This plug in the foot of a hand truck's inner handle tube carries its lock. Datum: where the pin's axis crosses the slider's; forward is the way the pin comes out. Both tubes are centred 1 mm behind it.

- Inner tube: bore 18.6 x 10.6 mm, foot at 12 mm up; a 2.5 mm cross pin, knurled to 2.7 mm, goes through at 17 mm up, 2.4 mm forward.
- Surrounding tube: bore 22.6 x 14.6 mm. Stops 12.6 mm apart, 6 mm wide and centred 2.2 mm behind datum, must catch the plug 12 mm up.
- Lock pin: body 8.4 x 5 mm, moves 4.9 mm back from 4.7 mm behind datum. Spring: 4.5 mm across, from 1 to 10.8 mm behind.
- Slider: 7 x 4.4 mm, from -4 to 33 mm, moves 7 mm down, with a 2.5 mm rod hooked in at 29.5 mm. It is notched to pass the cross pin. Below 8 mm up it is a wedge, which narrows to 1.4 mm along its front face and runs through a window in the lock pin.
- Its foot, 12 mm down, lands on another plug with a small gate stub 8 mm forward, and presses a slider 4 mm behind.
- Loads: 110 N sideways, 160 N on the stops.
- 200,000 a year.

One piece has to slide in one tube, plug another and guide two moving parts at right angles. Acetal suits the sliding, and moulding forms both passages.

The head, 22.2 x 14.2 mm and 24 mm long, runs with 0.2 mm of play a side. Its upper shoulder overlaps each stop by 0.8 mm. The spigot, 18.4 x 10.4 mm, goes 14 mm into the inner tube. Its cross-pin hole is 2.46 mm, a press fit.

The body is ribbed instead of solid, to keep sections thin. Flanges carry the ends, and runners bear on the tube's flats. One slide cores the pin's tunnel, and two more the slider's way above and below it. Under the pin, that way is only 5 mm wide, so the 8.4 mm pin keeps a floor on both sides.

A notch at the top, 3.5 mm wide and 5.5 mm deep, lets the rod's hook come down. A 0.6 mm recess in the foot clears the gate stub.

The model, in FreeCAD:

```python
"""Upper housing."""

from math import radians, tan

import FreeCAD as App
import Part
from FreeCAD import Vector

DRAFT = 0.75
MIDDLE, INNER = (24, 16, 7), (20, 12, 5)
TUBE_WALL = {MIDDLE: 0.7, INNER: 0.7}
PLAY = 0.2
STROKE = 7
THROW = 4.9
PIN_D = 5
PIN_W = 8.4
PIN_HEEL = -4.7
PIN_TIP = 14.3
SLIDER_W = 7
SLIDER_T = 4.4
HEAD, SPIGOT, SPRING_SEAT, GATE_X = 12, 26, -10.8, 12
DOWEL_X, DOWEL_UP, DOWEL_D = 2.4, 17, 2.5  # off the slider's axis, so that its ends pass beside the stops
UPPER_X, LOWER_X = -1, 3  # from the tubes' middle back to this plug's slider, and to the slider of the plug below
ROD_D = 2.5
SLIDER_EYE = SPIGOT + STROKE - 3.5


def lean(height, angle=DRAFT):
    return height * tan(radians(angle))


def rib(x0, x1, y0, y1, root, tip, taper=DRAFT):
    """A drafted block, full size at the height of its root."""
    height = abs(tip - root)
    x, y, inset = (x1 - x0) / 2, (y1 - y0) / 2, lean(height, taper)
    block = Part.makeWedge(-x, 0, -y, inset - y, inset - x, x, height, y, y - inset, x - inset)
    block.Placement = App.Placement(
        Vector((x0 + x1) / 2, (y0 + y1) / 2, root),
        App.Rotation(Vector(1, 0, 0), 90 if tip > root else -90),
    )
    return block


def post(x, y, d, root, tip):
    """A drafted round boss or core pin, full size at its root."""
    height = abs(tip - root)
    return Part.makeCone(d / 2, d / 2 - lean(height), height, Vector(x, y, root), Vector(0, 0, tip - root))


def bar(size, z0, z1, inset=0):
    """A length of a rounded section, made smaller all round by inset."""
    w, h, r = size
    w, h = w - 2 * inset, h - 2 * inset
    block = Part.makeBox(w, h, z1 - z0, Vector(-w / 2, -h / 2, z0))
    upright = [e for e in block.Edges if e.BoundBox.ZLength > 1]
    return block.makeFillet(r - inset, upright)


def slab(x0, x1, z0, z1, half, taper=DRAFT):
    """A block of a lock housing, drafted both ways from the middle plane."""
    sections = []
    for y in (-half, 0, half):
        i = lean(abs(y), taper)
        corners = [
            Vector(x0 + i, y, z0 + i),
            Vector(x1 - i, y, z0 + i),
            Vector(x1 - i, y, z1 - i),
            Vector(x0 + i, y, z1 - i),
        ]
        sections.append(Part.makePolygon(corners + corners[:1]))
    return Part.makeLoft(sections, True, True)


def pin_tunnel():
    end = PIN_HEEL - THROW - 0.3
    return (
        rib(-PIN_D / 2 - 0.5, PIN_D / 2 + 0.5, -PIN_W / 2 - 0.5, PIN_W / 2 + 0.5, PIN_TIP, end)
        .fuse(post(0, 0, PIN_D, end + 1, SPRING_SEAT))
        .rotated(Vector(0, 0, 0), Vector(0, 1, 0), 90)
    )


def slider_way():
    return rib(-SLIDER_W / 2 - 0.45, SLIDER_W / 2 + 0.45, -SLIDER_T / 2 - 0.45, SLIDER_T / 2 + 0.45, SPIGOT, 0)


def tip_way():
    """Only 0.3 mm a side wider than the slider's 4.4 mm, so that the pin keeps a floor under both its sides."""
    return rib(-2.2, SLIDER_W / 2 + 0.3, -SLIDER_T / 2 - 0.3, SLIDER_T / 2 + 0.3, -HEAD, -1)


size = INNER
runs_in = MIDDLE
offset = -UPPER_X

envelope = (
    bar(runs_in, -HEAD - 1, HEAD, TUBE_WALL[runs_in] + PLAY)
    .fuse(bar(size, HEAD, SPIGOT + 1, TUBE_WALL[size] + PLAY / 2))
    .translated(Vector(-offset, 0, 0))
)

housing = (
    slab(-20, 20, -HEAD, 2 - HEAD, 10)
    .fuse(slab(-20, 20, HEAD - 2, HEAD + 1.5, 10))
    .fuse(slab(-20, 20, SPIGOT - 2, SPIGOT, 10))
    .fuse(slab(-20, 20, 1 - HEAD, SPIGOT - 1, 1))
    .fuse(slab(-5, 5, 1 - HEAD, SPIGOT - 1, 4.2))  # ends within the runners
)
for x0, x1 in ((-5.6, -4.1), (4.1, 5.6)):  # runners
    housing = housing.fuse(slab(x0, x1, 1 - HEAD, SPIGOT - 1, 10))
housing = (
    housing.fuse(slab(SPRING_SEAT - 1.8, 20, -4.8, 4.8, 6.4))
    .fuse(slab(DOWEL_X - 2.8, DOWEL_X + 2.8, HEAD + 1, DOWEL_UP + 2.8, 10))
    .common(envelope)
    .cut(pin_tunnel())
    .cut(slider_way())
    .cut(tip_way())
)

# the rod's hook comes down into this notch
notch_depth = SPIGOT - SLIDER_EYE + STROKE + 2
housing = housing.cut(
    slab(-(ROD_D + 1) / 2, (ROD_D + 1) / 2, SPIGOT - notch_depth, SPIGOT + notch_depth, 10, -DRAFT)
)

# room for the gate's vestige on the housing below
gate = GATE_X - LOWER_X + UPPER_X
housing = housing.cut(slab(gate - 1.5, gate + 1.5, -HEAD - 0.6, -HEAD + 0.6, 10, -DRAFT))

dowel = Part.makeCylinder(DOWEL_D / 2 - 0.02, 30, Vector(DOWEL_X, -15, DOWEL_UP), Vector(0, 1, 0))

result = housing.cut(dowel).removeSplitter()
Part.show(result)
```
